When a robot's main fuse blows, the crew reaches it through an opening in the hull's flat rear wall, and this part closes that opening against hose spray to IP65. The opening is 84 mm wide and 104 mm high. Around its centre the wall has six M6 threads, 51 mm to each side and at heights of -61, 0 and 61 mm. A foam gasket, 3 mm thick when free, lies between, held to 2 mm by a 10 mm spacer round each screw. The threads go right through into the dry hull, so each screw is sealed in its thread with medium thread lock, applied afresh whenever the lid goes back on. A stowed hose strap comes up to 85 mm below the centre. The yearly need is 100, and the crew has ordinary spanners.

The lid has to press the foam evenly, also midway between screws. The longest gap is 102 mm, across the top and bottom edges. I use 5 mm plate: a 3 mm lid would bow (5 / 3)³ = 4.6 times as far there. Taking the 18 mm rim alone as a beam, with the foam pressing at 0.1 MPa, that is about 0.3 mm against 0.06 mm. The foam is squeezed by 1 mm, so a 3 mm lid would still seal; the 5 mm one presses more evenly and leaves more in hand as the foam takes a set.

The outline is 120 × 140 mm, which overlaps the opening by 18 mm all round and stays 15 mm above the strap. The six holes are 6.6 mm, each 9 mm from the edge. The corners have a 9 mm radius, centred on the corner screws, so the rim is equally wide round them.

S235 is strong enough for a small lid and takes the hull's paint. The laser cuts outline and holes in one go, with nothing to bend or machine.

The model, in CadQuery:

```python
"""Fuse hatch."""

import cadquery as cq

SERVICE_SIZE = (84, 104)
SERVICE_RIM = 18
SERVICE_T = 5
SERVICE_BOLTS = [(a * (SERVICE_SIZE[0] + SERVICE_RIM) / 2, b * (SERVICE_SIZE[1] + SERVICE_RIM) / 2) for a in (-1, 1) for b in (-1, 0, 1)]
CLEAR = {3: 3.4, 4: 4.5, 5: 5.5, 6: 6.6, 8: 9, 10: 11, 12: 13.5}


hatch = (
    cq.Workplane("XY")
    .rect(*(size + 2 * SERVICE_RIM for size in SERVICE_SIZE))
    .extrude(SERVICE_T)
    .edges("|Z")
    .fillet(9)
    .faces(">Z")
    .workplane(origin=(0, 0, SERVICE_T))
    .pushPoints(SERVICE_BOLTS)
    .hole(CLEAR[6])
)

result = hatch
```
